A drone's 75 g battery is strapped down on a flat, hard plate and must not slide. In a full-throttle climb it presses down with 3.5 N. This part goes between the two.

Measure from the plate's centre, x across, y along:
- Two openings in the plate must stay open, for a USB socket and a button. Each is 15.2 wide and runs from 1.8 to 14.4 mm ahead of or behind the centre, with its corners cut at 45° from x ±3 to ±7.6.
- The strap goes down at x ±12.4 and beyond, for y within ±5.9. Those slots open inward to a point at (±8.8, 0).
- Screw heads stand 0.5 above the plate in 4 mm recesses at (0, ±18.0).
- The plate runs out along diagonals, where |x| + |y| is 22.2 in front and about 23 behind. The part may stand out by 0.5 there.

The battery must not rest on the screw heads. Expect dust and outdoor light. We build 10,000 a year.

Friction and a little give are wanted, in a part that lives outdoors, so I press it in EPDM, which stands sun and weather. Adhesive on its flat back holds it to the plate.

It is 1.3 thick, so the battery rides 0.8 above the 0.5 high screw heads.

The outline follows what the plate leaves: 23.4 wide, 36.8 long, with corners cut along the diagonals. Notches at both ends clear the screw recesses. The sides draw in to about x ±8 at the middle, beside the points of the strap slots. The two openings repeat those of the plate, which leaves a figure eight with a 3.6 bar across its middle.

The top carries a waffle of grooves 0.4 wide and 0.3 deep, every 1.6 mm in both diagonal directions. They give dust somewhere to go and leave edges that resist sliding both ways. One cavity forms all this against a flat plate.

CAD program (FreeCAD, mm):

```python
"""Grip pad."""

from math import acos, sin, tan
import FreeCAD as App
import Part
from FreeCAD import Vector

EYE = [(3, 1.8), (7.6, 6.4), (7.6, 9.8), (3, 14.4)]  # half of one opening of the figure eight
PAD_T, WAFFLE_PITCH, WAFFLE_GROOVE, WAFFLE_DEPTH = 1.3, 1.6, 0.4, 0.3
PAD_EDGE = [(7.8, 0), (11.7, 4.6), (11.7, 11), (4.2, 18.6), (1.4, 15.8)]


def both_sides(half):
    """An outline that is symmetric about x = 0, from its half on the +x side."""
    return [*half, *((-x, y) for x, y in reversed(half) if x)]


def shape(corners):
    """A face in XY from a polygon whose corners (x, y, radius) are rounded."""
    bends = []
    for before, corner, after in zip([corners[-1], *corners], corners, [*corners[1:], corners[0]]):
        p, r = Vector(corner[0], corner[1], 0), corner[2]
        u = (Vector(before[0], before[1], 0) - p).normalize()
        v = (Vector(after[0], after[1], 0) - p).normalize()
        half = acos(u.dot(v)) / 2
        middle = p + (u + v).normalize() * (r / sin(half) - r)
        bends.append((p + u * (r / tan(half)), middle, p + v * (r / tan(half))))
    edges = []
    for bend, following in zip(bends, [*bends[1:], bends[0]]):
        edges.append(Part.Arc(*bend).toShape())
        edges.append(Part.LineSegment(bend[-1], following[0]).toShape())
    return Part.Face(Part.Wire(edges))


def eyes(r):
    return [[(x, end * y, r) for x, y in both_sides(EYE)][::end] for end in (1, -1)]


half = [*((x, -y) for x, y in reversed(PAD_EDGE[1:])), *PAD_EDGE]
pad = shape([(x, y, 0.5) for x, y in both_sides(half)]).extrude(Vector(0, 0, PAD_T))
for eye in eyes(1):
    pad = pad.cut(shape(eye).extrude(Vector(0, 0, PAD_T)))

for angle in (45, -45):  # waffle
    grooves = []
    for i in range(22):
        x = (i - 10.5) * WAFFLE_PITCH
        groove = Part.makeBox(WAFFLE_GROOVE, 50, 2 * WAFFLE_DEPTH,
                              Vector(x - WAFFLE_GROOVE / 2, -25, PAD_T - WAFFLE_DEPTH))
        groove.rotate(Vector(0, 0, 0), Vector(0, 0, 1), angle)
        grooves.append(groove)
    pad = pad.cut(grooves)

result = pad.removeSplitter()
Part.show(result)
```
